- Job: carries the lower run of an energy chain beside a gantry's runway, and the supply connector at its end.
- Datum: the runway tube's outer face, at its top edge, level with the chain's fixed end. The tube is 200 high.
- Chain: 150 wide, 35 high. Its middle is 82.5 out from the face, its underside 247 below the top. It lies down over as much as 2510 mm from its fixed end.
- Connector: base 130 × 120, centred on the chain's line, 290 behind the fixed end. Two M6 threads in its underside, 80 apart along the runway.
- The chain must not wander sideways. Its bend rolls along the tray, and its upper run passes 200 above the lower one.
- Load: allow 6 kg/m of chain and cables.
- Indoors, grinding dust. 20 a year.

The chain needs a floor, a guide on each side and a hold on the tube. One folded channel of 3 mm S235 gives all three: laser-cut, bent twice, welded to the runway and painted with it.

- Width 165 leaves 159 inside, so the 150 chain has 4.5 mm a side.
- The inner flange is 100 high. The floor hangs 50 below the tube, so the flange's upper 50 mm laps the tube's face for welding.
- The outer flange is 40 high, 37 above the floor. That holds a 35 chain and leaves the run open to view.
- Length 2950: 2580 ahead of the fixed end, 70 more than the chain lies on, and 370 behind it for the connector.
- Two 6.6 holes take the connector's screws from below.

The load is slight. 60 N/m at 82.5 mm from the tube bends the floor with 5 N m per metre, about 3 MPa.

The part in build123d (millimetres):

```python
"""Travel tray.

X runs along the runway toward the connector, from the tray's far end, 2580 ahead of the chain's fixed end.
Y runs outward from the tube's face, Z up from the floor's underside, 250 below the tube's top.
"""

from collections import namedtuple
from build123d import *

TAP_DRILL = {3: 2.5, 5: 4.2, 6: 5, 8: 6.8, 10: 8.5, 12: 10.2, 16: 14}
PITCH = {3: 0.5, 5: 0.8, 6: 1, 8: 1.25, 10: 1.5, 12: 1.75, 16: 2}
CLEARANCE = {3: 3.4, 5: 5.5, 6: 6.6, 8: 9, 10: 11, 12: 13.5}
RAM_Z = 957
RUNWAY_TOP = RAM_Z + 660
Tray = namedtuple("Tray", "length width inner outer t start floor")
TRAVEL_TRAY = Tray(length=2950, width=165, inner=100, outer=40, t=3, start=-2350, floor=RUNWAY_TOP - 250)
CONNECTOR_Y = 520
CONNECTOR_SCREWS = 80


def grid(dx, dy, nx=2, ny=2, at=(0, 0)):
    return [(at[0] + (i - (nx - 1) / 2) * dx, at[1] + (j - (ny - 1) / 2) * dy) for i in range(nx) for j in range(ny)]


Drilled = namedtuple("Drilled", "at way kind d depth through")


def through(points, t, kind, d):
    """Holes down through a plate that lies on z = 0."""
    return [Drilled((x, y, t), (0, 0, -1), kind, d, t, True) for x, y in points]


def drill(holes):
    """Cuts holes in the part that is being built. A blind thread has its core hole three pitches deeper."""
    tools = []
    for h in holes:
        mouth = Plane(h.at, z_dir=h.way)
        if h.through:
            tools.append(Solid.make_cylinder(h.d / 2, h.depth + 2, mouth.offset(-1)))
        elif h.kind in ("drill", "ream"):
            tools.append(Solid.make_cylinder(h.d / 2, h.depth, mouth))
        else:
            tools += [Solid.make_cylinder(h.d / 2, h.depth, mouth), Solid.make_cylinder(TAP_DRILL[h.d] / 2, 3 * PITCH[h.d], mouth.offset(h.depth))]
    add(tools, mode=Mode.SUBTRACT, clean=False)


def span(x0, x1, y0, y1, mode=Mode.ADD):
    """A rectangle between limits, in the sketch that is being drawn."""
    with Locations(((x0 + x1) / 2, (y0 + y1) / 2)):
        Rectangle(abs(x1 - x0), abs(y1 - y0), mode=mode)


CONNECTOR_HOLES = grid(CONNECTOR_SCREWS, 0, ny=1, at=(CONNECTOR_Y - TRAVEL_TRAY.start, TRAVEL_TRAY.width / 2))
tray = TRAVEL_TRAY
holes = through(CONNECTOR_HOLES, TRAVEL_TRAY.t, "drill", CLEARANCE[6])

with BuildPart() as channel:
    with BuildSketch(Plane.YZ) as section:
        span(0, tray.width, 0, tray.inner + 4 * tray.t)
        fillet(section.vertices().group_by(Axis.Y)[0], 2 * tray.t)
        with Locations((tray.width / 2, tray.t + tray.inner)):
            RectangleRounded(tray.width - 2 * tray.t, 2 * tray.inner, tray.t, mode=Mode.SUBTRACT)
        span(0, tray.width / 2, tray.inner, 2 * tray.inner, Mode.SUBTRACT)
        span(tray.width / 2, tray.width, tray.outer, 2 * tray.inner, Mode.SUBTRACT)
    extrude(amount=tray.length)
    drill(holes)

result = channel.part
```
